- Last gear of a water-driven pool cleaner: it turns the shaft that drives all the wheels.
- Datum: the inner-ring face of the shaft's end bearing, measured inward. The ring is 10.2 mm outside. Leave 0.4 mm of end play.
- Shaft: 6 mm, with a 2.5 x 20 mm cross pin centred at 10.5 mm. It is a slotted spring pin, ISO 8752, 2.8 to 2.9 mm across when free. The gear goes on from the bearing's end, after the pin.
- Driving pinion: module 1, 14 teeth, 20 degrees, profile shift +0.3, 44 mm from the shaft, from 7.5 to 15 mm.
- A thrust washer, 12 mm across, runs against the gear at 13.5 mm. Another gear's rim passes at 15 mm.
- The frame's wall fills the first 2.1 mm, with a 15.4 mm opening for the shaft. The housing leaves 40.5 mm of radius.
- 30 rpm at 0.9 N m, 1.9 N m at a stall, in pool water without grease. 60,000 a year.

With 44 mm between centres and 14 teeth on the pinion, the gear gets 74 teeth. Its shift of -0.3 balances the pinion's, and the tip circle comes to 75.4 mm. Acetal runs wet and unlubricated, and the mould forms the teeth, hub and slot in one shot.

At the stall the teeth carry 1.9 N m / 37 mm = 51 N. The gear is 6.5 mm wide and 6 mm of that meshes, which gives about 21 MPa at the root.

The pin drives through a slot that opens away from the bearing, so the gear goes on over it. The slot is 3.0 mm wide, because the pin's ends stand 7 mm out of the shaft on each side and spring open toward 2.8 to 2.9 mm: a slot of 2.6 mm, cut for the nominal pin, would be up to 0.3 mm too narrow, and the gear would jam. For the same reason the slot's floor lies 1.5 mm from the pin's centre, which leaves 2 mm of the web behind it. Each half of the pin presses with 1.9 / (2 x 6.5 mm) = 146 N on 7 x 2.5 mm, a mean of 8 MPa, and a boss with 2 mm walls surrounds the slot.

The web is 2.2 mm thick, with eight ribs that tie the rim to the hub. A slim hub reaches through the frame's opening and ends in a 9.8 mm nose, which can touch only the bearing's inner ring.

CAD program (CadQuery, mm):

```python
"""Drive gear.

z = 0 is the face at the thrust washer, 13.5 mm inward of the brief's datum; z rises toward the bearing, whose inner ring begins at z = 13.5.
DRIVE_GEAR_Y and LEFT_BEARING_Y are these two places along the shaft, counted from the cleaner's own origin.
"""

import math
import cadquery as cq

SHAFT_D, SHAFT_PLAY = 6, 0.03
CROSS_D = 2.5
CROSS_FREE = 2.9  # the spring pin's ends open toward this outside the shaft
CROSS_L = 20
SLOT_WALL = 2
END_PLAY = 0.4
MODULE = 1
GEAR_TEETH = 74
SHIFT = 0.3
BACKLASH = 0.25
GEAR_WEB = 2.2
DRIVE_GEAR_W = 6.5
DRIVE_GEAR_Y = 64
LEFT_BEARING_Y = 77.5
PIN_DRAFT, LAND = 0.55, 5.5  # of core pins; a bore that fits is straight for so far each side of its waist


def lean(height, degrees):
    return height * math.tan(math.radians(degrees))


def spun(points):
    """A body of revolution about z from (radius, z) corners."""
    return cq.Workplane("XZ").polyline(points).close().revolve(360, (0, 0, 0), (0, 1, 0))


def peg(d, root, tip, draft=1.0):
    """An upright boss or core pin, d across at its tip and thicker toward its root."""
    return spun([(0, root), (d / 2 + lean(abs(tip - root), draft), root), (d / 2, tip), (0, tip)])


def rib(a, b, root, tip, thick=1.5):
    """A rib along x from a to b, thicker toward its root."""
    length, out = b - a, lean(root - tip, 0.75)
    return (
        cq.Workplane("XY", origin=((a + b) / 2, 0, tip))
        .rect(length, thick)
        .workplane(offset=root - tip)
        .rect(length + 2 * out, thick + 2 * out)
        .loft(ruled=True)
    )


def shaft_bore(z0, waist, z1):
    """The hole for the drive shaft; it opens out for draft beyond the land, and has a lead-in at z0."""
    r = lambda z: SHAFT_D / 2 + SHAFT_PLAY + lean(max(abs(z - waist) - LAND, 0), PIN_DRAFT)
    side = [(r(z), z) for z in (z0 + 0.4, waist - LAND, waist + LAND, z1)]
    return spun([(0, z0), (r(z0) + 0.4, z0), *side, (0, z1)])


def pin_boss(height):
    """The walls round a cross pin's slot, which lies along y."""
    width, length = CROSS_FREE + 0.2 + 2 * SLOT_WALL, CROSS_L + 0.6 + 2 * SLOT_WALL
    out = lean(height, 0.6)
    lower = cq.Sketch().rect(width, length).vertices().fillet(2)
    upper = cq.Sketch().rect(width + 2 * out, length + 2 * out).vertices().fillet(2 + out)
    return cq.Workplane("XY").placeSketch(lower, upper.moved(cq.Location(cq.Vector(0, 0, height)))).loft(ruled=True)


def pin_slot(floor):
    """The slot for a cross pin, open downward, with a lead-in."""
    width, length, flare = CROSS_FREE + 0.1, CROSS_L + 0.6, lean(floor, 0.6)
    return (
        cq.Workplane("XY", origin=(0, 0, -5))
        .rect(width + 2 * (flare + 0.5), length + 2 * (flare + 0.5))
        .workplane(offset=5)
        .rect(width + 2 * (flare + 0.4), length + 2 * (flare + 0.4))
        .workplane(offset=0.5)
        .rect(width + 2 * flare, length + 2 * flare)
        .workplane(offset=floor - 0.5)
        .rect(width, length)
        .loft(ruled=True)
    )


def gear_profile(teeth, shift):
    """Involute teeth of 20 degrees; one of them points along +x."""
    pitch, pressure = MODULE * teeth / 2, math.radians(20)
    base, tip, root = pitch * math.cos(pressure), pitch + MODULE * (1 + shift), pitch - MODULE * (1.25 - shift)
    middle = (max(root, base) + tip) / 2 - 0.15
    involute = lambda a: math.tan(a) - a
    half = lambda r: (
        (math.pi / 2 + 2 * shift * math.tan(pressure) - BACKLASH / 2 / MODULE) / teeth
        + involute(pressure)
        - involute(math.acos(min(base / r, 1)))
    )

    def spot(k, r, side):
        angle = 2 * math.pi * k / teeth + side * half(r)
        return r * math.cos(angle), r * math.sin(angle)

    profile = cq.Workplane("XY").moveTo(*spot(0, root, -1))
    for k in range(teeth):
        if k:
            profile = profile.lineTo(*spot(k, root, -1))
        profile = (
            profile.threePointArc(spot(k, middle, -1), spot(k, tip, -1))
            .lineTo(*spot(k, tip, 1))
            .threePointArc(spot(k, middle, 1), spot(k, root, 1))
        )
    return profile.close()


def gear_wheel(width):
    """A toothed rim on a web that lies at its upper face."""
    recess = peg(MODULE * GEAR_TEETH - 8.5, -1, width - GEAR_WEB, 3)
    return gear_profile(GEAR_TEETH, -SHIFT).extrude(width).cut(recess)


def make_drive_gear():
    width, end = DRIVE_GEAR_W, LEFT_BEARING_Y - END_PLAY - DRIVE_GEAR_Y
    gear = (
        gear_wheel(width)
        .union(peg(11, width - 1, 0))
        .union(pin_boss(width - 1))
        .union(spun([(0, width), (5.7, width), (5.5, end - 1.5), (4.9, end), (0, end)]))
    )
    spoke = rib(4.5, 33.5, width - 1, 1.5, 1.4)
    for k in range(8):
        gear = gear.union(spoke.rotate((0, 0, 0), (0, 0, 1), k * 360 / 8))
    return gear.cut(shaft_bore(0, width, end + 1)).cut(pin_slot(width - GEAR_WEB + (CROSS_FREE - CROSS_D) / 2))


result = make_drive_gear()
```
